- Turning output of a robot joint gearbox: it carries the arm link, runs on crossed rollers and takes torque from a thin steel cup.
- Heights run from the cup's face toward the link.
- Cup: boss 27.2 across. Six M5 screws on a 17.5 circle, from 30°, reach 9 mm in at 10 kN each; a patch on their threads seals them. Three 2.5 mm pins on an 18.5 circle, from 0°, must be held here, 3.5 deep.
- A 9.98 spigot with an O-ring enters 2.7 mm from the cup's side.
- Link: six M5 screws on a 27 circle, from 0°, and a 10 mm spigot up to 8 long.
- Rollers: 3 x 2.8 on a 42.5 circle at height 3.9, alternately at 45°; the rings around them have a 43 bore.
- Seal: lip for a 38 shaft, heights 6.5 to 10.5. The collar around it ends at 11.
- Loads: 70 Nm torque, 64 Nm tilting, 757 N across, 1,130 N along.
- 3,000 a year.

One piece serves as race, seal track and mounting face, so nothing can shift between them. It is turned from 100Cr6 bar. Only the race and seal track are hardened and then ground; the rest stays soft for fifteen drilled holes.

The length is 12 mm, which puts the end face 1 mm beyond the collar. The race is a V with 45° flanks in a 42 mm band, with a 0.8 mm relief at its root for the grinding wheel. The band stops at height 6.2, 0.3 short of the seal, where the 38 track begins. A 20° taper at the front leads the lip on.

The link's M5 threads are blind, 8 deep. The cup's are tapped through, and turned by 30° so that 2.4 mm of metal stays between the two patterns. The pin holes are reamed to 2.48 for a press fit. The 10 mm bore runs through and centres the link from one side and the cup's spigot from the other.

The model, in CadQuery:

```python
"""Output hub. Output flange, inner race and seal track in one piece.
The cup's face is at z = 0. Names in _Z are heights in the whole gearbox, where that face lies at 25."""

from math import radians, sqrt, tan
import cadquery as cq

EDGE = 0.3  # lead-in chamfer
FINE_EDGE = 0.2
PRESS = 0.02  # interference of the pins
LEAD_SLOPE = tan(radians(20))  # of the taper that leads the seal's lip on
REAM_STOCK = 0.2
DRILL_POINT = 140
PITCH = {3: 0.5, 4: 0.7, 5: 0.8}
SEAM_Z = 27
OUTPUT_Z = 37
RACE_SPIGOT_H, RACE_GAP = 1.8, 0.2  # of the two rings around the rollers: one's spigot enters the other and leaves this gap, with the rollers' centres at its middle
RACE_Z = SEAM_Z + RACE_SPIGOT_H + RACE_GAP / 2
ROLLER_CIRCLE = 42.5
ROLLER_D = 3
RACE_HALF = ROLLER_D / sqrt(2)  # from a roller's centre to the apex of a V
RING_BORE, HUB_RACE_D = ROLLER_CIRCLE + 0.5, ROLLER_CIRCLE - 0.5
RACE_MOUTH = RACE_HALF - (RING_BORE - ROLLER_CIRCLE) / 2  # half the width of a V where it opens
RELIEF_W = 0.8  # grinding relief at the root of the hub's V
RELIEF_R = ROLLER_CIRCLE / 2 - RACE_HALF
HUB_Z, HUB_SHOULDER_Z = 25, 31.2
HUB_D, HUB_BORE = 38, 10  # size 17 output face: 10 H7, 6 x M5 on 27
LOAD_CIRCLE, HUB_HOLES, HUB_SCREW = 27, 6, 5
CUP_CIRCLE = 17.5
CUP_HOLE_CLOCK = 180 / HUB_HOLES
LOAD_TAP_DEPTH, LOAD_DRILL_DEPTH = 8, 9.5
PIN_D = 2.5
PIN_CIRCLE = 18.5
PINS = 3
PIN_DEPTH, PIN_DRILL_DEPTH, PIN_SINK = 3.5, 4.1, 3.1
FACE_GROOVE_D, FACE_GROOVE_W, FACE_GROOVE_DEPTH = 35, 1.5, 0.3


def blind_hole(d, depth, finished_d, finished_depth):
    """A drilled hole that goes down from z = 0, tapped or reamed to finished_d over its upper part."""
    tip = d / 2 / tan(radians(DRILL_POINT / 2))
    return (
        cq.Workplane("XZ")
        .moveTo(0, 0)
        .lineTo(finished_d / 2, 0)
        .lineTo(finished_d / 2, -finished_depth)
        .lineTo(d / 2, -finished_depth)
        .lineTo(d / 2, -depth)
        .lineTo(0, -depth - tip)
        .close()
        .revolve(360, (0, 0, 0), (0, 1, 0))
    )


def countersink(mouth_d):
    """A 90 degree cone that goes down from z = 0."""
    return cq.Workplane(obj=cq.Solid.makeCone(mouth_d / 2, 0, mouth_d / 2, dir=cq.Vector(0, 0, -1)))


HUB_L, HUB_RACE, HUB_SHOULDER = OUTPUT_Z - HUB_Z, RACE_Z - HUB_Z, HUB_SHOULDER_Z - HUB_Z

hub = (
    cq.Workplane("XZ")
    .moveTo(HUB_BORE / 2, EDGE)
    .lineTo(HUB_BORE / 2 + EDGE, 0)
    .lineTo(HUB_RACE_D / 2 - EDGE, 0)
    .lineTo(HUB_RACE_D / 2, EDGE)
    .lineTo(HUB_RACE_D / 2, HUB_RACE - RACE_MOUTH)
    .lineTo(RELIEF_R + RELIEF_W / 2, HUB_RACE - RELIEF_W / 2)
    .lineTo(RELIEF_R, HUB_RACE - RELIEF_W / 2)
    .lineTo(RELIEF_R, HUB_RACE + RELIEF_W / 2)
    .lineTo(RELIEF_R + RELIEF_W / 2, HUB_RACE + RELIEF_W / 2)
    .lineTo(HUB_RACE_D / 2, HUB_RACE + RACE_MOUTH)
    .lineTo(HUB_RACE_D / 2, HUB_SHOULDER)
    .lineTo(HUB_D / 2 + FINE_EDGE, HUB_SHOULDER)
    .tangentArcPoint((HUB_D / 2, HUB_SHOULDER + FINE_EDGE), relative=False)
    .lineTo(HUB_D / 2, HUB_L - EDGE / LEAD_SLOPE)
    .lineTo(HUB_D / 2 - EDGE, HUB_L)
    .lineTo(HUB_BORE / 2 + FINE_EDGE, HUB_L)
    .lineTo(HUB_BORE / 2, HUB_L - FINE_EDGE)
    .close()
    .revolve(360, (0, 0, 0), (0, 1, 0))
)

tapped = blind_hole(HUB_SCREW - PITCH[HUB_SCREW], LOAD_DRILL_DEPTH, HUB_SCREW, LOAD_TAP_DEPTH).val()
hub = (
    hub.copyWorkplane(cq.Workplane("XY", origin=(0, 0, HUB_L)))
    .circle((FACE_GROOVE_D + FACE_GROOVE_W) / 2)
    .circle((FACE_GROOVE_D - FACE_GROOVE_W) / 2)
    .cutBlind(-FACE_GROOVE_DEPTH)
    .polarArray(LOAD_CIRCLE / 2, 0, 360, HUB_HOLES)
    .cutEach(lambda loc: tapped.moved(loc), True)
    .polarArray(CUP_CIRCLE / 2, CUP_HOLE_CLOCK, 360, HUB_HOLES)
    .hole(HUB_SCREW)
)

reamed = (
    blind_hole(PIN_D - REAM_STOCK, PIN_DRILL_DEPTH, PIN_D - PRESS, PIN_DEPTH)
    .union(countersink(PIN_SINK))
    .rotate((0, 0, 0), (1, 0, 0), 180)
    .val()
)
hub = (
    hub.copyWorkplane(cq.Workplane("XY"))
    .polarArray(PIN_CIRCLE / 2, 0, 360, PINS)
    .cutEach(lambda loc: reamed.moved(loc), True)
)

result = hub
```
